This is the shell of a machine's control cabinet, open at the back for a screwed cover and closed above and below by separate plates. Datum is the middle of the lower edge on the machine side; heights go up, depths rearward. Two uprights touch that side at x -350 and 340, with M6 threads at heights 90, 330 and 500. The lower four also hold a gear plate, 728 x 292 mm, whose devices reach 168 mm deep. Twenty cables enter through a frame centred at x -140, height 30, with 13 mm holes at 16 mm pitch and M4 screws at ±180. A 270 x 140 mm hatch sits at x 185, height 440, on ten M4 screws. The left wall takes an isolator at depth 160, height 440: a 22 mm neck with a 4.7 mm peg 19 mm above. The whole cabinet weighs about 45 kg. One a year.

One sheet of 2 mm DC01, laser-cut and bent four times, makes the front wall, two sides and two rear lips. Every hole is cut flat, so their positions don't depend on welding.

- It is 800 mm wide and 540 mm high, which clears the gear plate and leaves the isolator above it.
- At 300 mm deep, about 130 mm remains behind the deepest device for wires and hands.
- The 25 mm lips stiffen the open side and carry six clinched M4 nuts for the cover.
- Six 6.6 mm holes match the uprights: 45 kg x 9.81/6 = 74 N each. The weight goes straight into the bars.
- The cable slot is 330 x 24 mm, open behind all twenty grommets. The hatch opening is 230 x 100 mm, so the hatch overlaps it by 20 mm all round.
- A 2 mm sheet is too thin to tap well, so 5.4 mm holes take clinched nuts. A 6 mm hole takes an earth stud.

CAD program (build123d, mm):

```python
"""Cabinet body."""

from build123d import *

CLEAR = {3: 3.4, 4: 4.5, 5: 5.5, 6: 6.6, 8: 9, 10: 11, 12: 13.5}  # ISO 273 medium
STAND_XS = (-695, -5)
CABINET_X = -345
CABINET, CABINET_T, CABINET_BEND, CABINET_LIP = (800, 300, 540), 2, 2, 25
CABINET_SCREWS = tuple((x - CABINET_X, z) for x in STAND_XS for z in (90, 330))
HANGER_SCREWS = tuple((x - CABINET_X, 500) for x in STAND_XS)
DOOR_SCREWS = tuple((x, z) for x in (-385, 385) for z in (40, 270, 500))
HATCH_AT, HATCH = (185, 440), (270, 140)
HATCH_SCREWS = (*[(x, z) for x in (-90, -30, 30, 90) for z in (-61, 61)], (-126, 0), (126, 0))
ENTRY_AT, ENTRY_HOLES, ENTRY_PITCH, ENTRY_SCREW = (-140, 30), 20, 16, 180
WALL_NUTS = [*[(HATCH_AT[0] + x, HATCH_AT[1] + z) for x, z in HATCH_SCREWS], *[(ENTRY_AT[0] + x, ENTRY_AT[1]) for x in (-ENTRY_SCREW, ENTRY_SCREW)]]
CLINCH_HOLE = 5.4  # M4 self-clinching nut
ISOLATOR_AT = (160, 440)
ISOLATOR_PEG = 19
ISOLATOR_HOLES = {22.5: 0, 5: ISOLATOR_PEG}  # diameter: height over its centre, for the neck and for the peg against turning
BODY_EARTH = (100, 35)
PLANES = {"x": Plane.YZ, "y": Plane.XZ, "z": Plane.XY}
AXES = {"x": Vector(1, 0, 0), "y": Vector(0, 1, 0), "z": Vector(0, 0, 1)}
CUT, CENTRE = Mode.SUBTRACT, ((0, 0),)


def across(axis, level):
    return Plane(AXES[axis] * level, PLANES[axis].x_dir, PLANES[axis].z_dir)


def about(size, middle=0):
    return middle - size / 2, middle + size / 2


def shifted(points, by):
    return [(a + by[0], b + by[1], *radius) for a, b, *radius in points]


def block(x, y, z, r=0, axis="z", mode=Mode.ADD):
    """A block between three spans, with its edges along the axis rounded."""
    spans = {"x": x, "y": y, "z": z}
    span = spans.pop(axis)
    a, b = spans.values()
    with BuildSketch(across(axis, min(span))) as outline:
        with Locations((sum(a) / 2, sum(b) / 2)):
            Rectangle(abs(a[1] - a[0]), abs(b[1] - b[0]))
        if r:
            fillet(outline.vertices(), r)
    extrude(outline.sketch, abs(span[1] - span[0]), AXES[axis], mode=mode)


def rod(d, axis, span, at=CENTRE, mode=Mode.ADD):
    with BuildSketch(across(axis, min(span))) as circles:
        with Locations(*at):
            Circle(d / 2)
    extrude(circles.sketch, abs(span[1] - span[0]), AXES[axis], mode=mode)


def holes(d, axis, span, at=CENTRE):
    rod(d, axis, span, at, CUT)


with BuildPart() as part:
    width, depth, height = CABINET
    wall = (0, CABINET_T)
    block(about(width), (0, depth), (0, height), r=CABINET_BEND + CABINET_T)
    block(about(width - 2 * CABINET_T), (CABINET_T, depth - CABINET_T), (0, height), r=CABINET_BEND, mode=CUT)
    block(about(width - 2 * CABINET_LIP), (depth - CABINET_T, depth), (0, height), mode=CUT)
    block(about(HATCH[0] - 40, HATCH_AT[0]), wall, about(HATCH[1] - 40, HATCH_AT[1]), r=6, axis="y", mode=CUT)
    block(about(ENTRY_HOLES * ENTRY_PITCH + 10, ENTRY_AT[0]), wall, about(24, ENTRY_AT[1]), r=6, axis="y", mode=CUT)
    holes(CLEAR[6], "y", wall, CABINET_SCREWS + HANGER_SCREWS)
    holes(6, "y", wall, [BODY_EARTH])
    for d, up in ISOLATOR_HOLES.items():
        holes(d, "x", (-width / 2, CABINET_T - width / 2), shifted([ISOLATOR_AT], (0, up)))
    holes(CLINCH_HOLE, "y", wall, WALL_NUTS)
    holes(CLINCH_HOLE, "y", (depth - CABINET_T, depth), DOOR_SCREWS)

result = part.part
```
